- A technician tightens a vacuum clamp with this piece, using finger and thumb only.
- Runs on an M6 × 1 bolt (6g), which stands 22.25 mm past the nut's seat when tight.
- Bears on a loose washer, 12 mm outside, 6.4 mm bore, 1 mm thick, which bridges a slot 6.6 mm wide.
- Neighbour: a ring 68 mm in outside diameter. Its axis crosses the bolt's at right angles, 40 mm away and 14.75 mm below the seat. The bolt can lean 6.7° toward the ring, about a point 22.75 mm below the seat. The nut must still turn freely.
- Torque up to 2 N m; bolt pull up to 1,800 N.
- At first catch only about 8 mm of bolt reaches into the nut.
- Clean room air, up to 150 °C; no rust, no flaking coat, no sharp edges.
- 20,000 a year.

Two fingers have to give 2 N m, so the wings want span, but the ring stands close beside the seat. The wings therefore stay narrow near the seat and sweep outward as they rise, to a 30 mm span at 24 mm height. At that height they also cover the bolt's end, which runs in the 10.5 mm space between them.

This shape suits investment casting in 304, parted in the wings' plane. The wings are 3.8 mm thick over a raised rim. Shallow panels on both faces give the fingers a hold and leave a 2.4 mm web. Edges are rounded by 0.5 mm.

The hub's flat seat is about 10 mm across, so it presses the washer onto both sides of the slot. The hub is 9.5 mm high, which uses all of the bolt that reaches in at first catch. The seat is faced and the thread drilled and tapped in one set-up, which keeps them square. A 6.4 mm countersink leads the bolt in.

CAD program (CadQuery, mm):

```python
"""Wing nut."""

import cadquery as cq

THREAD_D = 6
HUB_D = 11.5
HUB_TOP_D = 8.5
HUB_H = 9.5
NUT_H = 24
NUT_SINK_D = 6.4
SPAN = 30
WING_T = 3.8  # over the rim
WING_FOOT = 0.5
WING_ARC_R = 42
WING_GAP = 10.5
WING_CORNER_R = 1.3
NUT_EDGE_R = 0.5
RIM_W = 0.9
FIELD_DEPTH = 0.3
PANEL_INSET = 1.3
PANEL_FROM = 11
PANEL_END_R = 1.8
PANEL_CORNER_R = 1.8
PANEL_DEPTH = 0.4
PANEL_BEVEL = 0.35


def nut_casting():
    """Seat on z = 0, wings in the xz plane."""
    blank = (
        cq.Workplane("XZ")
        .moveTo(-HUB_TOP_D / 2, WING_FOOT)
        .lineTo(HUB_TOP_D / 2, WING_FOOT)
        .radiusArc((SPAN / 2, NUT_H), -WING_ARC_R)
        .lineTo(WING_GAP / 2, NUT_H)
        .lineTo(WING_GAP / 2, HUB_H)
        .lineTo(-WING_GAP / 2, HUB_H)
        .lineTo(-WING_GAP / 2, NUT_H)
        .lineTo(-SPAN / 2, NUT_H)
        .radiusArc((-HUB_TOP_D / 2, WING_FOOT), -WING_ARC_R)
        .close()
        .extrude(WING_T / 2)
    )
    wings = blank.edges("|Y and (not <Z)").fillet(WING_CORNER_R)

    # A sunk field inside the rim, and a deeper finger panel in each wing; both keep their cast skin
    field = (
        wings.faces("<Y").wires().toPending()
        .offset2D(-RIM_W)
        .extrude(-FIELD_DEPTH, combine=False)
    )
    above = (
        cq.Workplane("XY", origin=(0, 0, PANEL_FROM))
        .box(2 * SPAN, SPAN, NUT_H, centered=(True, True, False))
    )
    panels = (
        blank.faces("<Y").wires().toPending()
        .offset2D(-PANEL_INSET)
        .extrude(-(FIELD_DEPTH + PANEL_DEPTH), combine=False)
        .intersect(above)
        .edges("|Y and >Z").fillet(PANEL_CORNER_R)
        .edges("|Y and <Z").fillet(PANEL_END_R)
        .faces(">Y").edges().chamfer(PANEL_BEVEL)
    )

    nut = (
        wings.faces("<Y").edges().fillet(NUT_EDGE_R)
        .cut(field)
        .cut(panels)
        .mirror("XZ", union=True)  # the back is like the front
    )

    hub = (
        cq.Workplane("XZ")
        .polyline([(0, 0), (HUB_D / 2, 0), (HUB_TOP_D / 2, HUB_H), (0, HUB_H)])
        .close()
        .revolve(360, (0, 0, 0), (0, 1, 0))
        .faces("|Z").edges().fillet(NUT_EDGE_R)
    )
    return nut.union(hub)


result = (
    nut_casting()
    .faces("<Z").workplane(origin=(0, 0, 0))
    .cskHole(THREAD_D, NUT_SINK_D, 90)
)
```
